A flat row of tubes and one cable comes from a moving stage and is clamped at the station's wall. This plate joins the clamp to a wall strip. Use x along the row, away from the stage, y to its left and z up. Zero is at the clamp's end face, level with the row's middle and 1.7 to the left of it, in mm.

- **Clamp:** 6.5 long, ending at x = 0. Its M3 screws arrive along x at y = −13, z = 8.5 and −21.5.
- **Row:** runs on past x = 0, from y = −3.3 to −0.1 and z = ±11.1.
- **Cable:** leaves the row there towards −y. Its fitted plug, 14.5 in diameter, must pass through.
- **Strip:** 10 wide, lying on the side that faces the row at z = −26, with M3 screws at x = 62 and 107.

A snagged tube may pull sideways on the clamp with 20 N. 150 a year.

The clamp's screws run along the row and the strip's run across it, so the plate needs two faces at right angles. One fold in 3 mm 5052-H32 gives both; the blank is laser-cut, and the threads are tapped straight into the sheet. The lower flange hole ends only 1.5 mm from the bend, which would pull it oval, so both flange holes are drilled and tapped after folding.

The long face stands at y = −4, which keeps 0.7 mm from the row, and reaches x = 130, past both strip screws. The short flange lies against the clamp and goes back to y = −17.

For the plug there is a window 31 mm high. It takes 25 mm of the long face and runs round the bend into the flange, so the plug goes through with its cable already fitted.

The window and a small slot in the upper edge leave 24 mm of height at the most stressed place. There 20 N x 30.5 mm / (24 x 3² / 6) = 17 MPa, so the opening costs no needed strength. Two 2.5 mm holes sit near the upper edge.

The model, in build123d:

```python
"""Anchor plate. It joins the row's clamp to the wall strip; origin and axes are those of the brief."""

from build123d import *

ANCHOR_L = 130
ANCHOR_TOP = 31
ANCHOR_BOTTOM = -31
ANCHOR_T = 3
ANCHOR_Y = -4
ANCHOR_SCREWS = [(-13, 8.5), (-13, -21.5)]
ANCHOR_HOLES = [(38.5, 27), (107, 27)]
ANCHOR_HOLE_D = 2.5
ANCHOR_BACK, ANCHOR_NECK, ANCHOR_WINDOW = -17, 20, (-10.5, 25, -16, 15)  # the window's y on the flange, its x, its bottom and top
ANCHOR_EDGE = [(ANCHOR_L, ANCHOR_BOTTOM, 1), (ANCHOR_L, ANCHOR_TOP - 3, 1), (100, ANCHOR_TOP), (24, ANCHOR_TOP),
               (24, 24, 1.9), (20, 24, 1.9), (20, ANCHOR_TOP + 1, 1), (13, ANCHOR_TOP + 1, 3), (9, ANCHOR_NECK, 3)]
STRIP_W = 10
STRIP_SCREWS = (62, 107)
PITCH = {2: 0.4, 2.5: 0.45, 3: 0.5, 4: 0.7, 5: 0.8, 6: 1, 8: 1.25}
X, Y, Z = Vector(1, 0, 0), Vector(0, 1, 0), Vector(0, 0, 1)
CUT = Mode.SUBTRACT


def oblong(u0, u1, v0, v1, r=0):
    return [(u0, v0, r), (u1, v0, r), (u1, v1, r), (u0, v1, r)]


def outline(corners):
    """A sketch through corners (u, v) or (u, v, radius)."""
    face = Face(Wire.make_polygon([c[:2] for c in corners]))
    for u, v, *r in corners:
        if r and r[0]:
            face = face.fillet_2d(r[0], [min(face.vertices(), key=lambda p: abs(p.X - u) + abs(p.Y - v))])
    return face


def prism(corners, start, end, way=Z, mode=Mode.ADD):
    """Extrudes a sketch of (x, y) along Z, of (x, z) along Y or of (y, z) along X."""
    plane = Plane.XY if way == Z else Plane.XZ if way == Y else Plane.YZ
    extrude(Pos(way * start) * (plane * outline(corners)), end - start, dir=way, mode=mode)


def slab(x0, x1, y0, y1, z0, z1, mode=Mode.ADD):
    prism(oblong(x0, x1, y0, y1), z0, z1, mode=mode)


def rods(places, way, d, length, mode=Mode.ADD):
    with Locations(*[Plane(tuple(p), z_dir=way) for p in places]):
        Cylinder(d / 2, length, align=(Align.CENTER, Align.CENTER, Align.MIN), mode=mode)


def drill(places, way, d, depth):
    rods(places, way, d, depth, CUT)


def tap(places, way, size, depth, through=False):
    """Tapped holes; a blind one is drilled three pitches deeper."""
    drill(places, way, size, depth)
    if not through:
        drill(places, way, size - PITCH[size], depth + 3 * PITCH[size])


t, front, back, (window_y, window_x, *window_z) = ANCHOR_T, ANCHOR_Y, ANCHOR_Y - ANCHOR_T, ANCHOR_WINDOW
with BuildPart() as plate:
    prism([(2 * t, ANCHOR_BOTTOM), *ANCHOR_EDGE, (2 * t, ANCHOR_NECK)], back, front, Y)
    prism([(0, ANCHOR_BACK), (0, front, 2 * t), (3 * t, front), (3 * t, back), (t, back, t), (t, ANCHOR_BACK)],
          ANCHOR_BOTTOM, ANCHOR_NECK)
    slab(0, window_x, window_y, front, *window_z, CUT)
    tap([(0, y, z) for y, z in ANCHOR_SCREWS], X, 3, t, through=True)
    tap([(x, front, ANCHOR_BOTTOM + STRIP_W / 2) for x in STRIP_SCREWS], -Y, 3, t, through=True)
    drill([(x, front, z) for x, z in ANCHOR_HOLES], -Y, ANCHOR_HOLE_D, t)

result = plate.part
```
